- Keeps what a drive wheel throws up away from the electronics above the deck of a patrol robot.
- Datum: top of the deck, straight above the wheel's axle.
- The wheel is 150 mm across and 40 wide. Its axle lies 57 mm below the datum and can rise 6.5 mm as the suspension moves.
- It comes up through an opening 128 mm long and 48 wide.
- The deck has an M4 thread 84 mm ahead of the datum and another 84 mm behind it.
- Blocks on the deck start 100 mm ahead and 100 mm behind.
- No load but its own weight and grit; dry and dusty.
- Needed: 200 a year.

At the top of its travel the tyre stands 75 - 57 + 6.5 = 24.5 mm above the deck. I give the cover 30 mm inside, which leaves 5.5 mm for a stone stuck to the tread.

A tyre throws dirt along its own plane, so a hat-shaped strip catches most of it: a front wall, a roof and a back wall. The sides stay open, which saves corners to weld but lets fine dust drift out. The strip is 52 mm wide, 2 mm past the opening on each side, and 140 mm long inside, 6 mm past it at each end.

It is 1.5 mm S235, laser cut and given four bends. Nothing loads it, so thicker sheet would only add mass. The feet end 94 mm from the middle, clear of the blocks at 100, with one 4.5 mm hole in each.

The part in build123d (millimetres):

```python
"""Wheel cover."""

import math
from build123d import *

COVER_W = 52
COVER_T = 1.5
COVER_SCREW_Y = 84
COVER_PATH = [(-94, 0), (-70, 0, 3), (-70, 30, 1.5), (70, 30, 1.5), (70, 0, 3), (94, 0)]
CLEAR = {3: 3.4, 4: 4.5, 5: 5.5, 6: 6.6, 8: 9}
Z = Vector(0, 0, 1)
STAND, CUT, SIDES = (Align.CENTER, Align.CENTER, Align.MIN), Mode.SUBTRACT, (-1, 1)


def at(point, way=Z, x=None):
    """A place whose z points along way."""
    return Plane(tuple(point), x_dir=x, z_dir=way).location


def course(corners, inset=0, closed=True):
    """Lines and arcs through corners (x, y, radius), moved to the left by inset."""
    spots, stops = [Vector(*c[:2]) for c in corners], []
    for k, spot in enumerate(spots):
        before = spot - spots[k - 1] if closed or k else spots[1] - spot
        after = spots[(k + 1) % len(spots)] - spot if closed or k < len(spots) - 1 else before
        a, b = before.normalized(), after.normalized()
        turn = math.atan2(a.cross(b).Z, a.dot(b))
        spot += Z.cross(a + b) * inset / (1 + a.dot(b))
        radius = corners[k][2] - inset * math.copysign(1, turn) if len(corners[k]) > 2 else 0
        reach = radius * math.tan(abs(turn) / 2)
        stops.append((spot - a * reach, spot + (b - a).normalized() * radius * (1 / math.cos(turn / 2) - 1) if reach > 0 else None, spot + b * reach))
    edges = []
    for k, (start, middle, end) in enumerate(stops):
        if middle is not None:
            edges.append(Edge.make_three_point_arc(start, middle, end))
        if (closed or k < len(stops) - 1) and (stops[(k + 1) % len(stops)][0] - end).length > 1e-6:
            edges.append(Edge.make_line(end, stops[(k + 1) % len(stops)][0]))
    return edges


def strip(corners, thickness, inset=0):
    """The section of a bent sheet, which lies to the left of its corners."""
    a, b = course(corners, inset, False), course(corners, inset + thickness, False)
    return Face(Wire([*a, Edge.make_line(a[-1] @ 1, b[-1] @ 1), *b[::-1], Edge.make_line(b[0] @ 0, a[0] @ 0)]))


def rod(points, way, d, length, mode=Mode.ADD):
    with Locations(*[at(p, way) for p in points]):
        Cylinder(d / 2, length, align=STAND, mode=mode)


def drill(points, way, d, depth):
    rod(points, way, d, depth, CUT)


with BuildPart() as cover:
    with BuildSketch(Plane.YZ):
        add(strip(COVER_PATH, COVER_T))
    extrude(amount=COVER_W / 2, both=True)
    drill([(0, s * COVER_SCREW_Y, 0) for s in SIDES], Z, CLEAR[4], COVER_T)

result = cover.part
```
